Two 6002 ball bearings carry the 15 mm shaft of a drone's rotor motor, with 25 mm between their facing sides. An M6 screw at the shaft's end clamps both inner rings with up to 6 kN. We need the part that stands between those rings and takes this clamping force, so that none of it goes through the balls. The inner rings are 20.4 mm across at their faces. Around the part, a wave spring with a 26.5 mm bore stands still while the shaft turns at up to 2,500 rpm. Damp air reaches it. 40,000 a year.

This is a sleeve in pure compression, and its length is what matters: 25 mm, with one end faced and the other parted off in the same setting, so that the rings aren't tilted.

I keep the outside at 20 mm, just inside the inner rings' 20.4 mm, so the sleeve can't touch a seal or an outer ring. It also leaves more than 3 mm to the still spring. That diameter is a bar size, so the outside needs no turning: the lathe drills, faces and parts off. The 15.5 mm bore slips over the shaft with 0.25 mm all round, because the rings do the centring.

The ring section is 125 mm², so 6 kN gives 48 MPa. 303 stainless stands that easily, cuts freely and needs no plating that could flake into the bearings. Tumbling takes off the burrs.

The part in build123d (millimetres):

```python
"""Bearing spacer. Between the inner rings, so that the end screw doesn't clamp through the balls."""

from build123d import *

STATOR_Z = 52
STATOR_H = 33
STATOR_TOP = STATOR_Z + STATOR_H
BEARING_W = 9
BEARING_Z = (42, STATOR_TOP - BEARING_W)
SPACER_BORE, SPACER_D, SPACER_LENGTH = 15.5, 20, BEARING_Z[1] - BEARING_Z[0] - BEARING_W


def plan(points, radius=0):
    with BuildSketch(mode=Mode.PRIVATE) as sketch:
        Polygon(*points, align=None)
        if radius:
            fillet(sketch.vertices(), radius)
    return sketch.sketch


def lathed(profile):
    """A solid of revolution about z through points of diameter and z."""
    return Solid.revolve((Plane.XZ * plan([(d / 2, z) for d, z in profile])).face(), 360, Axis.Z)


def turned(profile, on=Pos(), mode=Mode.ADD):
    add(on * lathed(profile), mode=mode)


with BuildPart() as spacer:
    turned([(SPACER_BORE, 0), (SPACER_D, 0), (SPACER_D, SPACER_LENGTH), (SPACER_BORE, SPACER_LENGTH)])

result = spacer.part
```
